Water enters and leaves a pressure chamber through short connectors, to which a hose elbow, a strainer or a jet nozzle is screwed.
- Chamber: 8 mm wall of stainless 304 with a 64 mm hole. The connector is fixed to it for good, and tightly.
- The fitting's nut has a G 2 1/2 female thread 22 mm deep, and is 88 mm across. It must turn freely without touching the joint at the wall.
- Up to 80 L/s, at pressures up to 16 bar.
- The jet pushes back along the axis with 3.6 kN.
- Fittings come off for service, and frost and dirty water are normal.
- 160 a year.

The connector is welded to a 304 wall, so it is 304 too. It is round with a thread, which makes it a lathe job: thick tube, threaded at one end and parted off.

The bore is 64 mm, flush with the hole, so the stream meets no step. The threaded end is 22 mm long, to fill the nut, and includes a relief groove where the threading tool runs out. Behind it stays a plain collar, 80 mm in diameter and 10 mm long. It keeps the nut off the wall and gives the weld its own place. In all the piece is 32 mm long.

The wall is thinnest in the groove, at 3.6 mm. The hoop stress there is 1.6 × 32 / 3.6 = 14 MPa. With the nozzle shut, 16 bar on the bore pulls with 5.1 kN, or about 7 MPa; the jet's 3.6 kN asks less. The thread needs this size, not the strength. A 2 mm lead at the tip helps the nut to start.

CAD program (FreeCAD, mm):

```python
"""Barrel pipe."""

import FreeCAD as App
import Part
from FreeCAD import Vector

G_WATER = 75.2
G_WATER_L = 22
PIPE_D = 80
PIPE_BORE = 64
PIPE_L = 32


def turned(*corners):
    """A body of revolution about z from its half section (radius, z)."""
    points = [Vector(r, 0, z) for r, z in corners]
    face = Part.Face(Part.makePolygon(points + [points[0]]))
    return face.revolve(Vector(0, 0, 0), Vector(0, 0, 1), 360)


def thread_end(z, way):
    """Half section of a G 2 1/2 male end at z, with its relief."""
    r = G_WATER / 2
    return [(PIPE_BORE / 2, z), (r - 2, z), (r, z + 2 * way), (r, z + (G_WATER_L - 5) * way), (r - 2, z + (G_WATER_L - 5) * way),
            (r - 2, z + G_WATER_L * way), (PIPE_D / 2, z + G_WATER_L * way)]


result = turned((PIPE_D / 2, 0), (PIPE_BORE / 2, 0), *thread_end(PIPE_L, -1))
Part.show(result)
```
